- Needed: a soft trim piece that hides two screw heads in the dished hub of a pool robot's handle. 40,000 a year.
- Datum: the hub's axis and the floor of its dish, z = 0, outward positive.
- The dish is flat to a radius of 8 mm, then curves up to z = 5 at a radius of 20.2 mm.
- Screw heads: 6.6 mm across and 2.9 mm high, at (±6.5, +6).
- The only hole for holding it: 3.6 mm, at (0, +8.5), through a 2.8 mm floor. Behind it is a space 5.4 mm across and 3.3 mm deep.
- It may stand up to 4 mm above the dish's rim.
- It is pushed in by hand after the screws, and a dealer must be able to prise it out.
- Pool water, sun and knocks.

Everything to be hidden lies above the axis, so the insert is a lens that fills only the upper part of the dish, from 3 mm below the axis to a radius of 19.6 mm. The lower part stays open, which leaves an edge to prise at.

TPU suits the single stud. It is soft enough for the 4.4 mm barb to squeeze through the 3.6 mm hole, and to strip out of the mould's core without a slide. The barb catches 2.9 mm behind the dish's floor, so 0.1 mm of play is left.

The underside follows the dish, so the insert can't turn about its one stud. Two pockets 4 mm deep clear the screw heads by 1.1 mm and leave about 3.3 mm of material over them. The face is gently domed, 2.6 mm above the rim at the axis.

CAD program (FreeCAD, mm):

```python
"""Hub insert. Z runs outward along the hub's axis; the floor of the dish, the brief's z = 0, lies at Z = 206 here."""

import math
import FreeCAD as App
import Part
from FreeCAD import Vector

wall = 2.8
draft = 0.5
small_boss = 7.4
stud_d = 3.4
stud_barb = 4.4
stud_tip = 3
hub_x = 211
hub_face_d, hub_dish = 44.5, 5
pivot_screws, button_stud = [(6.5, 6), (-6.5, 6)], (0, 8.5)


def slope(angle):
    return math.tan(math.radians(angle))


def peg(d, root, tip, taper=draft):
    """A round boss or core pin along Z, d across at its tip and wider at its root."""
    height = tip - root
    return Part.makeCone(d / 2 + height * slope(taper), d / 2, height, Vector(0, 0, root))


def turned(wire):
    """A solid of revolution about Z from a closed profile in the XZ plane."""
    return Part.Face(wire).revolve(Vector(0, 0, 0), Vector(0, 0, 1), 360)


def stud(root, seat):
    """A barbed stud that points down from root and catches under seat."""
    profile = [(0, root), (stud_d / 2, root), (stud_d / 2, seat), (stud_barb / 2, seat), (stud_barb / 2, seat - 0.6),
               (1.1, seat - stud_tip), (0, seat - stud_tip), (0, root)]
    return turned(Part.makePolygon([Vector(x, 0, z) for x, z in profile]))


def level_arc(start, end):
    """An arc in the XZ plane that leaves start level, along +X, and runs to end."""
    dx, dz = end.x - start.x, end.z - start.z
    radius = (dx**2 + dz**2) / (2 * dz)
    angle = math.atan2(dz, dx)
    middle = start + Vector(radius * math.sin(angle), 0, radius * (1 - math.cos(angle)))
    return Part.Arc(start, middle, end).toShape()


hub_seat_x = hub_x - hub_dish - wall

r, floor = hub_face_d / 2 - 2.6, hub_x - hub_dish

# the space between the hub's dished face and the dome
center = Vector(0, 0, floor)
dish_start = Vector(8, 0, floor)
dish_end = Vector(hub_face_d / 2 - 2, 0, hub_x)
dome_top = Vector(0, 0, hub_x + 2.6)
dome_end = Vector(r + 1, 0, hub_x + 1)
body = turned(Part.Wire([
    Part.makeLine(center, dish_start),
    level_arc(dish_start, dish_end),
    Part.makeLine(dish_end, dome_end),
    level_arc(dome_top, dome_end),
    Part.makeLine(dome_top, center),
]))

# the lens outline, with 1 degree of taper from the floor up
outer = Part.makeCone(r + slope(1), r - 10 * slope(1), 11, Vector(0, 0, floor - 1))
lower = Part.makeCone(38 + slope(1), 38 - 10 * slope(1), 11, Vector(0, 35, floor - 1))
lens = body.common(outer).common(lower)

for x, y in pivot_screws:
    lens = lens.cut(peg(small_boss + 0.4, floor - 1, floor + 4).translated(Vector(x, y, 0)))  # it hides the pivot's screws

result = lens.fuse(stud(floor + 2, hub_seat_x - 0.1).translated(Vector(*button_stud, 0))).removeSplitter()
Part.show(result)
```
